- Seals a plastic cover to a cast robot shoulder against disinfectant.
- The faces are flat and 0.8 mm apart when the cover is screwed down.
- Origin on the faces, y up. The casting's rim is an arc of radius 73.8 above the origin. Below it the half-width is 72.4 at y −14, 49.7 at −70 and 18.9 at −102, and the rim closes at −107.
- The cover's rim lies inside that: an arc of radius 72.4, then half-widths of 71.0, 46.9 and 6.2 at the same heights, closing at −102.5. The cover is hollow, and presses with a band along this rim, 4.3 mm wide at its narrowest, and with 17 mm bosses round the screws.
- Opening in the casting: an oval 100 wide and 120 high, centred at y −10.
- M5 screws at (±52, 34) and (0, −88).
- The cover comes off for service. 12 a year.

Sheet silicone of 1 mm, squeezed to 0.8, is compressed by 20%, which takes up small unevenness in both faces. It withstands disinfectant and recovers when the cover comes off. At this number a laser cuts it without a die.

The outline follows the cover's rim 1 mm inside it all round, so that no rubber shows or catches a cloth. This still leaves a band of 3.3 mm under pressure. Below the upper arc it is a smooth curve through points. The inside is a slot 104 wide and 124 high, which stays 2 mm back from the casting's opening at its sides, top and bottom.

The screws pass through 5.5 mm holes. At the upper two there are at least 6.5 mm of rubber on both sides of the hole, so the seal also closes round the screws.

The part in FreeCAD (millimetres):

```python
"""Shoulder gasket."""

import FreeCAD as App
import Part
from FreeCAD import Vector

UP = Vector(0, 0, 1)
CLEAR = {2: 2.4, 2.5: 2.9, 3: 3.4, 4: 4.5, 5: 5.5, 6: 6.6, 8: 9, 10: 11, 12: 13.5}
LID_BOLTS = ((52, 34), (-52, 34), (0, -88))
GASKET = 1


def holes(shape, points, d, depth):
    return shape.cut([Part.makeCylinder(d / 2, depth, p, UP) for p in points])


half = [(67.6, -23), (61.5, -39.6), (52, -59.6), (38.8, -79.3), (29, -89.4), (15.6, -98.1)]

# 1 inside the cover's rim all round
right = [Vector(x, y, 0) for x, y in half]
left = [Vector(-x, y, 0) for x, y in half]
arc = Part.Arc(right[0], Vector(0, 71.4, 0), left[0])
spline = Part.BSplineCurve()
spline.interpolate(
    Points=left + [Vector(0, -101.5, 0)] + right[::-1],
    InitialTangent=Vector(23, -67.6, 0),
    FinalTangent=Vector(23, 67.6, 0),
)
outline = Part.Wire([arc.toShape(), spline.toShape()])
gasket = Part.Face(outline).extrude(UP * GASKET)

# slot 124 long and 104 wide, centred on (0, -10)
slot = Part.Wire([
    Part.Arc(Vector(52, 0, 0), Vector(0, 52, 0), Vector(-52, 0, 0)).toShape(),
    Part.LineSegment(Vector(-52, 0, 0), Vector(-52, -20, 0)).toShape(),
    Part.Arc(Vector(-52, -20, 0), Vector(0, -72, 0), Vector(52, -20, 0)).toShape(),
    Part.LineSegment(Vector(52, -20, 0), Vector(52, 0, 0)).toShape(),
])
gasket = gasket.cut(Part.Face(slot).extrude(UP * GASKET))
gasket = holes(gasket, [Vector(*p, 0) for p in LID_BOLTS], CLEAR[5], GASKET)

result = gasket
Part.show(result)
```
